Between two neighbouring modules of a crawling robot the flat walls stand 4 mm apart, and this part must carry the clamping force across that gap. Measured from the middle of the joined face, four M2 screws pass on a 42 mm square, each pulling about 250 N, and servo leads with their plugs go through a 45 mm round window in one or both walls. Corner posts limit the room to 27 mm on either side and a ledge to 27 mm below; the joint sees up to 1 N·m indoors, and 48 pieces are needed a year.

The screws need solid material between the walls, or they bend the walls into the gap. So this is a plain plate, exactly 4 mm thick, printed flat in PLA; it must be printed solid round the holes, where the screws clamp it.

It is 53 mm square, which leaves 0.5 mm to the posts and the ledge, and being square it goes in at any quarter turn. A 45 mm hole matches the round windows, so no edge stands in the way of a plug. The screw holes are 2.4 mm, normal clearance for M2. That leaves 6 mm of plate between each hole and the opening, and 4.3 mm to the outer edge. The outer edges have a 0.4 mm chamfer, so the plate drops easily between the posts.

CAD program (CadQuery, mm):

```python
"""Link plate."""

import cadquery as cq

BOLT_SQUARE = 42
BOLT_HOLE = 2.4  # ISO 273 clearance for M2
RECESS_D = 2
WINDOW_D = 45
LEAD_IN = 0.4
POST_R = 0.8
PLATE_W = 53
LINK_T = 2 * RECESS_D  # fills the two recesses between modules


plate = (
    cq.Workplane("XY")
    .box(PLATE_W, PLATE_W, LINK_T, centered=(True, True, False))
    .edges("|Z")
    .fillet(POST_R)
    .faces("|Z")
    .edges()
    .chamfer(LEAD_IN)
    .faces(">Z")
    .workplane(origin=(0, 0, 0))
    .hole(WINDOW_D)
    .rarray(BOLT_SQUARE, BOLT_SQUARE, 2, 2)
    .hole(BOLT_HOLE)
)

result = plate
```
